This lever props a breaker's latch; overload, short circuit or a neighbouring pole turns it clockwise to trip. Datum: its 2 mm pivot pin and the case's mid-plane. 0° points to the rail, anticlockwise seen from the cover, contacts open. Closing turns lever and carrier 20° anticlockwise.

- Pawl: tip 7 mm out at 138°, lying along 52°, heights 2.65 to 4.65 mm, load 4 N. Free it within 3.5°.
- Bimetal, heights ±2.25 mm: pushes 13.8 mm out at -60°. It bows 1.15 mm at 10.5 A, which must not trip, and 1.5 mm at 12 A, which must; idle gap, latch and its own give take 1.35 mm.
- Striker, 4.5 mm round: hits 10.5 mm out at 12.5°. The contact lever below reaches height 0.75 mm.
- Couplers, 1.6 mm pins: 12 mm out at 105°. Hold one on the base side; give the cover-side one 7° of play.
- Carrier's 1.6 mm post: 4.4 mm out at 50°; allow 17°.
- Return spring: bore 4.1 mm, its leg bears on the inner side of a 1.6 mm peg, 4.4 mm out at 125°.
- When closed, cover the couplers' slot in the cover-side wall, 2.4 mm wide, 97° to 126°.
- Walls at ±7 mm. Along the pin, the carrier reaches up to 2.5 mm and the cover's boss starts at 6.6 mm.
- 3,000,000 a year.

With only 0.35 mm between the bow at which the bimetal must hold and the one at which it must trip, the lever must not change size. Glass-filled PBT takes up very little water, so ledge and finger keep their places better than in nylon. Injection moulding makes all the arms in one piece.

- **Ledge:** it overlaps the pawl by 0.4 mm. At 7 mm from the pivot that is 0.4/7 = 3.3° to release. It is undercut, so that the freed pawl runs clear.
- **Finger and anvil:** the 2.4 mm finger reaches down to height 0.2 mm and so meets 2 mm of the bimetal's width. The anvil's stub stops at 1.0 mm, in the striker's path but above the contact lever.
- **Couplers:** the base-side column has a 1.7 mm bore, 7 mm deep, that holds one pin straight. The other pin moves in a 4.6 mm socket: (4.6 - 1.6)/2 = 1.5 mm, or 7° at 12 mm.
- **Shutter:** a 1 mm thick, 3.8 mm wide arc beside the socket covers the slot when closed, against arc gas.
- **Post:** it runs in a curved slot 1.8 mm wide.

The part in build123d (millimetres):

```python
"""Trip lever. Its ledge props the pawl. The striker hits the anvil, the bimetal pushes the finger; 3.5 degrees, and 1.3 N at the finger, free the latch."""

from math import cos, radians, sin
from build123d import *

def polar(radius, angle):
    return Vector(radius * cos(radians(angle)), radius * sin(radians(angle)))


DRAFT = 0.6
PLAY = 0.1
PIN_D = 2
HUB_R = 1.9
EYE = polar(8.5, 172)
PAWL_ANGLE = 52
PAWL_EYE = polar(3.1, 8)
PAWL_L = 7.8
LATCH_LAP = 0.4
PAWL_AT = EYE - PAWL_EYE.rotate(Axis.Z, PAWL_ANGLE)
PAWL = Location(PAWL_AT, PAWL_ANGLE)
CARRIER_Z = 0.9
TRIP_Z = 2.65
TRIP_TOP = 4.65
HUB_Z = 6.5
CLEAR_Z = 6.85
POST_R, POST_ANGLE, PEG_ANGLE, PEG_D, TRIP = 4.4, 50, 125, 1.6, 17
ANVIL, FINGER, FINGER_D = polar(10.5, 12.5), polar(13.8, -60), 2.4
COUPLER_R = 12
COUPLER_ANGLE = 105
COUPLER_D = 1.6
COUPLER_GRIP = 7
SOCKET_D = 4.6
SOCKET_H = 3
COUPLER_AT, COUPLER_SWEEP, SHUTTER_W, SHUTTER_T = polar(COUPLER_R, COUPLER_ANGLE), (-8, 21), 3.8, 1


def pad(start, end, mode=Mode.ADD):
    """Extrudes the last sketch between two heights; tall faces get draft and narrow toward the end."""
    solids = [Pos(0, 0, start) * s for s in extrude(amount=end - start, dir=(0, 0, 1), mode=Mode.PRIVATE).solids()]
    if abs(end - start) > 2.6:
        root = Plane((0, 0, start), z_dir=(0, 0, end - start))
        solids = [s.draft([f for f in s.faces() if abs(f.normal_at().Z) < 0.5], root, DRAFT) for s in solids]
    add(solids, mode=mode)


def rounds(places, d, start, end, mode=Mode.ADD):
    """Round bosses or holes."""
    with BuildSketch() as circles:
        with Locations(*places):
            Circle(d / 2)
    add(circles.sketch)
    pad(start, end, mode)


def journal(place, d, start, end, mode=Mode.SUBTRACT):
    """A bore or stud that runs without draft."""
    with Locations(Vector(place) + (0, 0, (start + end) / 2)):
        Cylinder(d / 2, abs(end - start), mode=mode)


def outline(*points):
    """A polygon; a third number rounds that corner."""
    with BuildSketch() as shape:
        with BuildLine():
            Polyline([tuple(p)[:2] for p in points], close=True)
        make_face()
        for x, y, *radius in points:
            if any(radius):
                fillet(shape.vertices().sort_by_distance((x, y, 0))[0], radius[0])
    return shape.sketch


def coupler_track(start, end, width):
    """A band along the coupler's way about the pivot, between two angles from its place."""
    with BuildSketch() as track:
        SlotArc(Edge.make_circle(COUPLER_R, start_angle=COUPLER_ANGLE + start, end_angle=COUPLER_ANGLE + end), width)
    return track.sketch


def shutter():
    """Shuts the coupler's slot in the cover against arc gas."""
    return coupler_track(COUPLER_SWEEP[0] - COUPLER_SWEEP[1], 0, SHUTTER_W)


edge, socket_r = PAWL_L - LATCH_LAP, SOCKET_D / 2 + 0.85
with BuildPart() as lever:
    with BuildSketch():
        Circle(HUB_R)
        with Locations(PAWL):  # undercut, so that the freed pawl runs clear
            add(outline((edge, -PLAY / 2), (edge + 0.3, -2.5), (6.7, -4.6), (6, -5.8), (7, -7), (13, -PLAY / 2)))
        add(outline((0, 0), ANVIL - (0, 1.2), ANVIL + (0, 0.9), (3.5, 6.2, 2), (-2, 6.2)))
        for end, width in ((COUPLER_AT, 3.4), (FINGER, 3)):
            SlotCenterPoint(end / 2, end, width)
        SlotArc(Edge.make_circle(POST_R, start_angle=POST_ANGLE + 1.3, end_angle=POST_ANGLE + TRIP), PEG_D + 0.2, mode=Mode.SUBTRACT)
    pad(TRIP_Z, TRIP_TOP)
    rounds([(0, 0)], 2 * HUB_R, TRIP_TOP, HUB_Z)
    rounds([polar(POST_R, PEG_ANGLE)], PEG_D, TRIP_TOP, HUB_Z)
    rounds([ANVIL], 2.5, TRIP_Z, TRIP_TOP)
    rounds([ANVIL], 2.2, TRIP_Z, CARRIER_Z + PLAY)
    rounds([FINGER], FINGER_D, TRIP_Z, 0.2)
    rounds([COUPLER_AT], 2 * socket_r, TRIP_Z, CLEAR_Z)
    with BuildSketch():
        add(shutter())
    pad(CLEAR_Z - SHUTTER_T, CLEAR_Z)
    rounds([COUPLER_AT], SOCKET_D, CLEAR_Z, CLEAR_Z - SOCKET_H, Mode.SUBTRACT)
    rounds([COUPLER_AT], 3.6, TRIP_Z, -CLEAR_Z)
    journal(COUPLER_AT, COUPLER_D + PLAY, -CLEAR_Z, COUPLER_GRIP - CLEAR_Z)
    journal((0, 0), PIN_D + PLAY, TRIP_Z, HUB_Z)

result = lever.part
```
